In our toy's gearbox the motor stands upright and the other shafts lie flat. Your gear makes the turn and the first reduction, 3.6 to 1. Distances are from the toy's mid-plane, along the gear's 2 mm steel pin.

The motor's axis crosses the pin's at right angles, 6.6 mm out. Its pinion has 10 teeth, module 0.4, shift +0.3, pressure angle 20°, is 4.96 mm across the tips and covers 6.4 to 9.1 mm from the pin's axis. Your gear also drives a 36-tooth wheel (module 0.4, shift -0.25) on a parallel pin 10 mm away, at 10.6 to 12.6 mm. The case has a web whose face is at 0.7 mm, and a rib facing inward at 10.47 mm, beyond 6.3 mm radius on the motor's side. The next gear on the pin starts at 13.0 mm. The chamber's radius is 8.1 mm. The motor runs at 5,500 rpm and stalls at 0.9 mN m. Make 400,000 a year.

Face teeth on a disc take the drive from an upright pinion without a second angled shaft. Ten teeth at 3.6 to 1 ask for 36. They stand 0.84 mm high on a ring from 6.9 to 7.85 mm radius, well within the pinion's length, and their flanks change along the radius to roll with it.

Mesh depth depends on where the gear sits along its pin. A slim hub therefore runs 8.5 mm inward and stops 0.03 mm short of the web. A gap of 0.15 mm, like the one behind the disc, would be too wide: the face teeth have 0.08 mm of backlash, and at the ring's outer edge, where their flanks lean 30°, it is gone after 0.07 mm of inward travel. That leaves 0.04 mm for a hub that moulds short; the gap behind the disc gives the gear its end float. The disc's back passes the case's rib by 0.15 mm, so the rim can't bend out of mesh. The long hub also steadies the gear against tilting.

On the other side a 14-tooth pinion, 2.6 mm long and shifted by +0.25 against undercut, covers the next wheel's full face.

Loads are tiny, under half a newton at the face teeth. Acetal runs on the steel pin in a 2.15 mm bore. It is injection moulded, with the gate sunk 0.6 mm in the pinion's end, which leaves face teeth and rim clean.

The part in build123d (millimetres):

```python
"""Crown gear. From the root of its face teeth, z outward."""

import math
from build123d import *

SIDES = (-1, 1)  # left, right
DRAFT = 0.7
MODULE, MOTOR_TEETH, WHEEL_TEETH, PINION_TEETH = 0.4, 10, 36, 14
SHIFT, MOTOR_SHIFT, ADDENDUM, BACKLASH, PRESSURE = 0.25, 0.3, 1.1, 0.08, math.radians(20)
FIRST_STAGE = WHEEL_TEETH / MOTOR_TEETH
GEAR_BORE = 2.15
GEAR_HUB_D = 4.2
PINION_FACE = 2.6
WEB_GAP = 0.03  # between hub and web; the face teeth jam after 0.07 of inward travel
CROWN_TEETH_R = (6.9, 7.85)
CROWN_DISC = 1.1
MOTOR_Y = 6.6
CROWN_ROOT_Y = MOTOR_Y + MODULE * (MOTOR_TEETH / 2 + 1.25 + MOTOR_SHIFT)
CASE_WEB = 0.7
BORE_LEAD = 0.2
GEAR_GATE_R = 1.55
GATE_RECESS = (1.1, 0.6, 10)


def slope(angle):
    return math.tan(math.radians(angle))


def polar(r, angle):
    return r * math.cos(math.radians(angle)), r * math.sin(math.radians(angle))


def drafted(sketch, reach, angle=DRAFT, behind=0.0):
    """The sketch drawn out along the vector reach, narrowing by angle (widening if negative), and carried on behind its plane."""
    way, solids = Vector(reach).normalized(), []
    for face in sketch.faces():
        solid = Solid.extrude(face.moved(Location(way * -behind)), Vector(reach) + way * behind)
        sides = [f for f in solid.faces() if abs(f.normal_at().dot(way)) < 0.5]
        solids.append(solid.draft(sides, Plane(face.center(), z_dir=way), angle) if angle else solid)
    return solids


def rod(start, end, d, angle=0.0):
    """A round post or hole, d across at its start and narrowing by angle."""
    line = Vector(end) - Vector(start)
    plane = Plane(start, z_dir=line)
    return Solid.make_cone(d / 2, d / 2 - line.length * slope(angle), line.length, plane) if angle else Solid.make_cylinder(d / 2, line.length, plane)


def half_tooth(teeth, shift, r):
    """Half the angle, in radians, that an involute tooth takes at radius r."""
    there = math.acos(min(MODULE * teeth / 2 * math.cos(PRESSURE) / r, 1))
    return (math.pi / 2 + 2 * shift * math.tan(PRESSURE) - BACKLASH / 2 / MODULE) / teeth + math.tan(PRESSURE) - PRESSURE - math.tan(there) + there


def teeth_outline(teeth, shift, z, first, addendum=ADDENDUM):
    """A spur gear's section at z, with a tooth at the angle first."""
    pitch = MODULE * teeth / 2
    root, tip = pitch - MODULE * (1.25 - shift), pitch + MODULE * (addendum + shift)
    foot = max(root, pitch * math.cos(PRESSURE))
    point = lambda k, side, r: (*polar(r, first + k * 360 / teeth + side * math.degrees(half_tooth(teeth, shift, r))), z)
    edges = []
    for k in range(teeth):
        for side in SIDES:
            edges.append(Edge.make_three_point_arc(*(point(k, side, r) for r in (foot, 0.55 * foot + 0.45 * tip, tip))))
            if foot > root:
                edges.append(Edge.make_line(point(k, side, root), point(k, side, foot)))
        edges += [Edge.make_line(point(k, -1, tip), point(k, 1, tip)), Edge.make_line(point(k, 1, root), point(k + 1, -1, root))]
    return Face(Wire(edges))


UP = (0, 0, 1)
PINION_TOOTH = 90 + 180 / PINION_TEETH


def bore_lead(z=0.0):
    """The lead-in at the end of a gear's bore that goes on the pin first."""
    return rod((0, 0, z), (0, 0, z + 2 * BORE_LEAD), GEAR_BORE + 2 * BORE_LEAD, 35)


def gate_recess(face=0.0, way=-1, reach=GEAR_HUB_D / 2):
    """A groove from a gear's bore into its thrust face, which lies at z = face and looks along way. The gate breaks off at its floor"""
    wide, deep, draft = GATE_RECESS
    with BuildSketch(Plane.XY.offset(face - way * deep)) as floor:
        with Locations((reach / 2, 0)):
            SlotCenterToCenter(reach, wide)
    return drafted(floor.sketch, (0, 0, way * deep), -draft)


def crown_tooth():
    """One face-gear tooth on +y, standing down from z = 0. At each radius it is the rack that rolls with the motor's pinion there."""
    base, sections = MODULE * MOTOR_TEETH / 2 * math.cos(PRESSURE), []
    root = CROWN_ROOT_Y - MOTOR_Y
    for r in (CROWN_TEETH_R[0], sum(CROWN_TEETH_R) / 2, CROWN_TEETH_R[1] - 0.04):
        roll = r / FIRST_STAGE
        half = roll * (math.pi / MOTOR_TEETH - half_tooth(MOTOR_TEETH, MOTOR_SHIFT, roll)) - BACKLASH / 2
        flank = [(half + (h - roll) * math.tan(math.acos(base / roll)), r, h - root) for h in (root - 2.1 * MODULE, root + 0.05)]
        sections.append(Wire.make_polygon([*flank, *((-x, y, z) for x, y, z in reversed(flank))]))
    return Solid.make_loft(sections, ruled=True)


hub_end = CASE_WEB + WEB_GAP - CROWN_ROOT_Y
with BuildPart() as gear:
    add(rod((0, 0, 0), (0, 0, CROWN_DISC), 2 * CROWN_TEETH_R[1]))
    with PolarLocations(0, WHEEL_TEETH):
        add(crown_tooth())
    extrude(teeth_outline(PINION_TEETH, SHIFT, CROWN_DISC, PINION_TOOTH), PINION_FACE, UP)
    add(rod((0, 0, 0), (0, 0, hub_end), GEAR_HUB_D + 0.2, DRAFT))
    add(rod((0, 0, -1), (0, 0, 5), GEAR_BORE), mode=Mode.SUBTRACT)
    add(rod((0, 0, -1), (0, 0, hub_end - 1), GEAR_BORE, -0.5), mode=Mode.SUBTRACT)
    add(bore_lead(hub_end), mode=Mode.SUBTRACT)
    add(gate_recess(CROWN_DISC + PINION_FACE, 1, GEAR_GATE_R), mode=Mode.SUBTRACT)

result = gear.part
```
